A drone's motor is screwed down through the 5 mm nylon floor of its mount, and this part keeps the four screw heads from sinking into that floor as it creeps and shakes. It lies under the floor in a round pocket 38 mm across and 11 mm deep; centred on the motor's axis are a 10 mm vent to be kept open and four M3 × 10 cap screws on a 25 mm circle, with 5.5 mm heads, which must enter the motor's 4 mm deep threads without passing through them. The rotor pulls upward with up to 28 N, and 16 pieces are needed a year.

Four bare heads would press on only about 59 mm² of nylon, taking a 3.4 mm hole under each. A ring 34 mm across with a 16 mm bore spreads the same pull over some 670 mm².

Thickness follows from the screw: 10 mm less the 5 mm floor and 1.52 mm of sheet leaves 3.5 mm of thread engaged, just short of the 4 mm available. Without the ring the screw would come out on the far side.

The bore clears the vent, and the outside leaves 2 mm all round in the pocket. Each hole has 2.8 mm of metal on both its inner and outer side, so the whole head is supported. The shape is flat, so I laser-cut it from 5052 aluminium sheet and tumble it to take off the burrs that would cut into the nylon.

The model, in OpenSCAD:

```openscad
// Backing ring.

$fn = 96;

eps = 0.01;
m3_clear = 3.4;
ring_d = 34;
ring_bore = 16;
ring_t = 1.52;  // spreads the motor screws' pull over the nylon
main_motor_holes = [[12.5, 0], [0, 12.5], [-12.5, 0], [0, -12.5]];  // 4114: four M3 on 25

module hole(d) {
    translate([0, 0, -eps])
        cylinder(d = d, h = ring_t + 2 * eps);
}

module ring() {
    difference() {
        cylinder(d = ring_d, h = ring_t);
        hole(ring_bore);
        for (p = main_motor_holes)
            translate(p) hole(m3_clear);
    }
}

ring();
```
